A roller of a pool robot turns on a fixed plastic tube, 25 mm outside and 20 mm inside, and this plug carries each end of that tube. Counted outward from the tube's end, an arm of the frame has a seat about 16.5 mm wide, open downward, at 9 to 12 mm. From 13.5 mm a cover's socket of 16.6 mm takes the tip, and the cover's inner face is at 24.7 mm. The roller's end wheel reaches 7.5 mm past the tube's end and turns there with a bore of about 25.8 mm. The roller is raised into the seat from below. A jammed track can pull on the roller's end with up to 470 N. Everything runs in chlorinated water. Four to a robot makes 80,000 a year.

Seat and socket both suit a 16 mm stub, so that is the outer half of the plug. It is cored to about 11 mm for an even wall. With 470 N at the seat, 7.5 mm out from the flange, the bending stress at the stub's root is about 11 MPa. Acetal takes that, and it keeps its size in water where nylon would swell.

The inner half goes 16 mm into the tube with a chamfered end and a few tenths of play, so it can be pushed in by hand. A 3 mm flange stops it on the tube's end, and the cover then keeps it from coming out.

A small nub on the closed tip ends 0.5 mm short of the cover. It limits how far the tube can wander sideways, and touches only at its centre. The mould parts at the flange.

The model, in CadQuery:

```python
"""End plug. x runs outward along the tube from its middle, so the tube's end is at x = 186."""

import cadquery as cq

AXLE_D, AXLE_WALL, AXLE_END = 25, 2.5, 186
PLUG_D = 16

bore, r = AXLE_D / 2 - AXLE_WALL, PLUG_D / 2

plug = (
    cq.Workplane("XY")
    .polyline([
        (AXLE_END - 16, 7.7), (AXLE_END - 16, bore - 0.9), (AXLE_END - 15, bore - 0.26), (AXLE_END, bore - 0.1), (AXLE_END, AXLE_D / 2),
        (AXLE_END + 3, AXLE_D / 2 - 0.05), (AXLE_END + 3, r + 0.1), (206.8, r - 0.1), (207.6, r - 0.8), (207.6, 2), (210.2, 1.6), (210.2, 0), (205.2, 0), (205.2, 5.2),
        (AXLE_END + 1, 5.5), (AXLE_END - 2, 7.5),
    ])
    .close()
    .revolve(360, (0, 0, 0), (1, 0, 0))
)

result = plug
```
